Please design the large gear that turns a camera column, 60 a year. It hangs under the column's spindle, inside a closed post, and runs for years on its first grease.

Zero is the spindle's lower face, and heights go down from there.
- Spindle: 90 outside, 64 bore, four M5 threads 11 deep on a 78 circle.
- Bearing round the spindle, its lower face also at zero: inner ring up to 98 across, outer ring from 98.2.
- Fixed ring round the bearing, bore 115, reaching down to 3.
- Steel pinion, module 1, 20 teeth, 20° pressure angle, 60.3 from the axis, from 5 to 15 down.
- Hall switch 39 from the axis, its tip at 21 down; it needs a 6 x 3 magnet above it once a turn.

Speed is 10° a second, torque 14 N m at peak. Cables pass through the middle.

With a 60.3 mm centre distance and a 20-tooth pinion, 100 teeth of module 1 fit, which gives 5:1. Their pitch circles need 60 mm, and the extra 0.3 mm allows for scatter in the sheet and welds.

Brass C360 runs well on a steel pinion with little grease and cuts cleanly. The blank is turned from cored bar and hobbed. At 14 N m the tooth force is 14 / 0.05 = 280 N; over a 10 mm face that is about 280 / (10 × 0.45) = 62 MPa in bending.

The toothed rim is 102 mm across and sits 2 mm below the fixed ring. A 96 mm boss, 5 high, reaches up to the spindle. It also supports the bearing's inner ring and stays clear of the outer one.

The 64 mm bore continues the spindle's. Four 5.5 mm holes take the screws, and a 6.1 mm hole 39 mm from the axis holds the magnet.

The part in FreeCAD (millimetres):

```python
"""Pan gear. z = 0 is its underside, 15 below the spindle's lower face, and z runs up."""

from math import acos, cos, pi, radians, sin, tan
import FreeCAD as App
import Part
from FreeCAD import Vector

PAN_BEARINGS_Z = (105, 124)
PAN_GEAR_Z = 90
GEAR_TEETH = 100
GEAR_FACE = 10
GEAR_BACKLASH = 0.1
MAGNET = (6, 3)
PAN_HOME = (-39, 0)
CLEAR = {3: 3.4, 4: 4.5, 5: 5.5, 6: 6.6, 8: 9, 10: 11, 12: 13.5, 16: 18}


def polar(d, angles):
    return [(d / 2 * cos(radians(a)), d / 2 * sin(radians(a))) for a in angles]


def spaced(count, first=0):
    return [first + 360 * k / count for k in range(count)]


def rod(d, low, high, at=(0, 0)):
    return Part.makeCylinder(d / 2, high - low, Vector(*at, low))


def ray(angle):
    return Vector(cos(angle), sin(angle), 0)


def teeth(count, module, backlash):
    """A face of involute teeth of 20 degrees, one of them on the x axis."""
    pitch_r, pressure = count * module / 2, radians(20)
    base, root, tip, foot = pitch_r * cos(pressure), pitch_r - 1.25 * module, pitch_r + module, 0.25 * module
    involute = lambda a: tan(a) - a
    half = lambda r: (pi / count - backlash / pitch_r) / 2 + involute(pressure) - involute(acos(min(base / r, 1)))
    low = max(base, root + foot)
    edges = []
    for a in spaced(count):
        at = lambda r, side, more=0: ray(radians(a) + side * (half(r) + more / r)) * r
        following = ray(radians(a) + 2 * pi / count - half(root) - foot / root) * root
        edges += [
            Part.LineSegment(at(root, -1, foot), at(low, -1)).toShape(),
            Part.Arc(at(low, -1), at((low + tip) / 2, -1), at(tip, -1)).toShape(),
            Part.Arc(at(tip, -1), at(tip, 0), at(tip, 1)).toShape(),
            Part.Arc(at(tip, 1), at((low + tip) / 2, 1), at(low, 1)).toShape(),
            Part.LineSegment(at(low, 1), at(root, 1, foot)).toShape(),
            Part.LineSegment(at(root, 1, foot), following).toShape(),
        ]
    return Part.Face(Part.Wire(edges))


PAN_GEAR_PCD = 78

height = PAN_BEARINGS_Z[0] - PAN_GEAR_Z
gear = teeth(GEAR_TEETH, 1, GEAR_BACKLASH).extrude(Vector(0, 0, GEAR_FACE))
gear = gear.fuse(rod(96, GEAR_FACE, height)).removeSplitter()

holes = [rod(64, -1, height + 1)]
holes += [rod(CLEAR[5], -1, height + 1, at) for at in polar(PAN_GEAR_PCD, spaced(4, 45))]
holes.append(rod(MAGNET[0] + 0.1, -1, height + 1, PAN_HOME))

result = gear.cut(holes)
Part.show(result)
```
